A machine lays enamelled copper wire of 0.08 to 0.13 mm. On the way to the tool the wire turns a small wheel, and a sensor watches that wheel to tell whether wire is really flowing. Please design the wheel.

It runs on a 624 ball bearing, 4 x 13 x 5 mm, whose inner ring is fixed. Take the bearing's centre as datum. The wire lies in the bearing's mid-plane and must leave on a line 13 mm from the axis. A reflective sensor looks along the axis at a point 10 mm out, its tip 6 mm from the mid-plane. Other parts begin 22 mm from the axis.

Wire tension stays below 1 N and speed below 400 mm/s. The wheel must start easily and must not scratch the enamel. Build quantity: 30 a year.

Low inertia matters most, since a fine wire has to start the wheel. It is turned from 6061 aluminium, 30 mm across and 8 mm wide.

The groove's floor has a radius of 13 mm, which puts the wire on its line. The flanks rise at 45 degrees from a 1 mm floor to a 5 mm mouth, so a wandering wire slides back to the middle. Sharp outer edges would scratch the enamel, and so would the fine ridges that turning leaves. The groove's two outer edges therefore have a 0.3 mm radius, which opens the mouth to 5.25 mm at the rim, and the groove is polished to Ra 0.2, edges included.

The bearing's seat is 12.99 mm, a light press fit, and ends at a shoulder with a 10 mm hole. That shoulder sets the bearing in the wheel's mid-plane and stays clear of the inner ring. Seat and groove are cut in one set-up, so they run true to each other.

Four 2.5 mm holes on a 10 mm radius pass the sensor, one for every 20 mm of wire. The wheel's side runs 2 mm from the sensor's tip.

CAD program (FreeCAD, mm):

```python
"""Pulley. The wire turns it, and a sensor counts its four holes."""

import math
import FreeCAD as App
import Part
from FreeCAD import Vector

SENSOR_R = 10
PULLEY = [(6.495, -3.5), (7, -4), (15, -4), (15, -2.5), (13, -0.5), (13, 0.5), (15, 2.5), (15, 4), (5, 4), (5, 2.5), (6.495, 2.5)]  # seat for a 624 bearing


def circle_of(diameter, angles):
    return [Vector(diameter / 2 * math.cos(math.radians(a)), diameter / 2 * math.sin(math.radians(a)), 0) for a in angles]


def turned(profile):
    """Revolves (radius, z) points about z."""
    points = [Vector(r, 0, z) for r, z in profile]
    face = Part.Face(Part.makePolygon(points + points[:1]))
    return face.revolve(Vector(0, 0, 0), Vector(0, 0, 1), 360)


def edges_at(shape, corners):
    """The circular edges through these (radius, z) points."""
    return [e for e in shape.Edges if isinstance(e.Curve, Part.Circle)
            and any(abs(e.Curve.Radius - r) < 1e-4 and abs(e.Curve.Center.z - z) < 1e-4 for r, z in corners)]


pulley = turned(PULLEY)
pulley = pulley.makeFillet(0.3, edges_at(pulley, (PULLEY[3], PULLEY[6])))  # the groove's outer edges; they and the groove are polished to Ra 0.2 for the enamel
holes = [Part.makeCylinder(2.5 / 2, 8, place + Vector(0, 0, -4)) for place in circle_of(2 * SENSOR_R, range(0, 360, 90))]
pulley = pulley.cut(holes)

result = pulley
Part.show(result)
```
